- In a hot glue valve, a needle shuts on this part up to five times a second.
- Datum: the open end of the brass nozzle that holds it; depths run inward.
- Nozzle bore: 5.5 mm to depth 29, 5.00 mm to 37, 4.8 mm to 38, then a 118° drill cone that leads to a 1 mm outlet.
- Needle: 3 mm, hardened, with a 90° point. When shut, its 2.6 mm diameter stands at depth 31.8. It lifts 1 mm.
- Closing force 90 N; glue pressure up to 70 bar.
- Temperature 180 °C, at most 220 °C. The part must not loosen when hot.
- 300 a year.

Brass would be beaten out by the needle, so the seat is a separate piece of 420 stainless: turned, hardened, then ground on its fitted diameter.

Brass grows more than this steel. Over 160 K the 5 mm bore opens about 0.008 mm more than the seat. The seat is ground to 5.03 mm, so most of the 0.03 mm interference remains.

It is 7 mm long. Its tapered nose rests on the drill cone, which sets its depth and takes the needle's blows. A 4.6 mm lead guides it into the bore before the press fit begins.

The mouth is a 90° cone, 2.6 mm wide, narrowing to a 1.5 mm bore. The needle bears on 3.5 mm² of projected area, so 90 N gives about 25 MPa. The bore stays wider than the 1 mm outlet, which remains the narrowest point.

The part in OpenSCAD (millimetres):

```openscad
// Valve seat. Hardened, and pressed into the brass nozzle; the needle shuts on its cone.
//
// z = 0 is the end of its nose, at depth 38.8 in the nozzle; z runs toward the nozzle's open end.

$fn = 96;

eps = 0.01;

NOZZLE_BORE = 5;
VALVE_SEAT_L = 7;
VALVE_SEAT_NOSE = [2.2, 4.6];
VALVE_SEAT_BORE = 1.5;
VALVE_SEAT_CONE = 2.6;
VALVE_SEAT_D = NOZZLE_BORE + 0.03;  // stays tight when the brass nozzle is hot

taper = 45;  // half the cone's angle
cone_depth = (VALVE_SEAT_CONE - VALVE_SEAT_BORE) / 2 / tan(taper);

DRILL_SLOPE = 0.5 / tan(59);
VALVE_SEAT_PROFILE = [
    [VALVE_SEAT_NOSE[0], 0],
    [VALVE_SEAT_NOSE[1], (VALVE_SEAT_NOSE[1] - VALVE_SEAT_NOSE[0]) * DRILL_SLOPE],
    [VALVE_SEAT_NOSE[1], 2],
    [VALVE_SEAT_D, 2.8],
    [VALVE_SEAT_D, VALVE_SEAT_L]
];

// Revolves a profile of [diameter, z] about Z.
module turn(profile) {
    rotate_extrude()
        polygon([
            [0, profile[0][1]],
            for (p = profile) [p[0] / 2, p[1]],
            [0, profile[len(profile) - 1][1]]
        ]);
}

difference() {
    turn(VALVE_SEAT_PROFILE);
    turn([
        [VALVE_SEAT_BORE, -eps],
        [VALVE_SEAT_BORE, VALVE_SEAT_L - cone_depth],
        [VALVE_SEAT_CONE + 2 * eps * tan(taper), VALVE_SEAT_L + eps]
    ]);
}
```
